- A can opener's handle needs a soft outer layer where the palm and fingers close on it.
- Datum: the start of the steel tang inside the handle; distances run toward the handle's free end.
- It covers a stiff PP core, an oval about 18 x 11 mm at its thickest, with a domed end 105 mm from the datum.
- Toward the lever, the core has a bare collar that stands 2 mm higher, along a curved edge. The surfaces should meet flush there.
- A 3 mm drain hole in the core's end must stay open.
- It must not twist or creep under a squeeze of up to 300 N from wet or greasy hands.
- Washed by hand.
- Each opener has two: 600,000 a year.

A sleeve slipped on could creep in a wet hand, so the skin is TPE moulded directly over the core as a second shot, which bonds the two.

It is an even 2 mm thick all round. That matches the collar's height, cools evenly and makes the handle about 22 x 15 mm, an oval that does not roll in the hand.

At the lever end the skin stops against the collar's curved edge. An edge that climbed aslant over the narrow side away from the other handle would thin the skin there from 2 mm to nothing over about 5 mm: a lip that can peel. So the edge dips only on the broad faces and runs straight across both narrow sides. All round it crosses the skin within 15° of square, and the 2 mm run out over 2 x tan 15° = 0.5 mm at most. The skin starts about 4 mm from the datum on the side away from the other handle, 6 mm on the side towards it and 10 mm at the lowest point of the broad faces. The core's designer is asked to draw the collar's edge, with its 2 mm step, to the same curve: SEAM in the model below. The other end is closed by a dome, with an opening in line with the core's drain.

The part in FreeCAD (millimetres):

```python
"""Grip skin. The soft skin is of even thickness, and ends at the seam."""

import FreeCAD as App
import Part
from FreeCAD import Vector
from math import cos, radians, sin, tan

PIVOT_HEIGHT = 134
DRAFT = 1
TANG_AT = (21.3, -27)
TANG_LEAN = 4
GRIP_ROWS = [(-4, 11, 31.2, 10), (-10, 10, 31.3, 11), (-17, 9, 31.3, 12), (-24, 8.6, 30.5, 13), (-30, 9.4, 30.7, 13.5),
             (-36, 10.3, 31.5, 14), (-42, 11.2, 32.9, 14.5), (-49, 11.9, 33.7, 15), (-62, 13.3, 35, 15), (-77, 14.6, 36.2, 15),
             (-92, 15.5, 37, 15), (-106, 16.1, 37.6, 15), (-117, 16.4, 37.8, 15), (-124, 16.5, 37.9, 15), (-128, 16.5, 37.9, 15)]
HORN = (26.6, -6.8)
# The seam ends inside the core; from there it runs on level, straight through the skin of the narrow sides.
SEAM = [(12.5, -33.8), (14.5, -34.3), (17, -35.8), (20, -36.9), (23, -35.1), (25.8, -31.5), (28.2, -30.6)]
SKIN_T = 2
SLOT_END = 102
DRAIN_D, DRAIN_V = 3, -1.4


def grip_body(inset):
    """The grip's oval body with its domed end, inset under the surface."""
    rows = [(y, (a + b) / 2, (b - a) / 2 - inset, t / 2 - inset) for y, a, b, t in GRIP_ROWS]
    y, x, half_w, half_t = rows[-1]
    dome = PIVOT_HEIGHT + y - inset
    rows += [(y - dome * sin(a), x, half_w * cos(a), half_t * cos(a)) for a in map(radians, range(19, 90, 16))]
    ovals = [
        Part.Wire([Part.Ellipse(Vector(x - half_w, y, 0), Vector(x, y, half_t), Vector(x, y, 0)).toShape()])
        for y, x, half_w, half_t in rows
    ]
    return Part.makeLoft(ovals, True, False, False, 8)


def below(curve, y, z):
    """The outline between a curve across the grip, from its inner side outward, and the level y."""
    reach = 2 * HORN[0]
    sides = Part.makePolygon([
        Vector(*curve[-1], z),
        Vector(reach, curve[-1][1], z),
        Vector(reach, y, z),
        Vector(0, y, z),
        Vector(0, curve[0][1], z),
        Vector(*curve[0], z),
    ])
    spline = Part.BSplineCurve()
    spline.interpolate([Vector(*p, z) for p in curve])
    return Part.Face(Part.Wire(sides.Edges + [spline.toShape()]))


def below_seam():
    half = GRIP_ROWS[-1][3]
    return below(SEAM, -PIVOT_HEIGHT - SKIN_T, -half).extrude(Vector(0, 0, 2 * half))


drain = Part.makeCone(
    DRAIN_D / 2,
    DRAIN_D / 2 - 3 * DRAIN_D * tan(radians(DRAFT)),
    3 * DRAIN_D,
    Vector(SLOT_END, DRAIN_V, 0),
    Vector(1, 0, 0),
)

skin = grip_body(0).common(below_seam()).cut(grip_body(SKIN_T))
skin.translate(Vector(-TANG_AT[0], -TANG_AT[1], 0))
skin.rotate(Vector(0, 0, 0), Vector(0, 0, 1), 90 - TANG_LEAN)
skin = skin.cut(drain)

result = skin
Part.show(result)
```
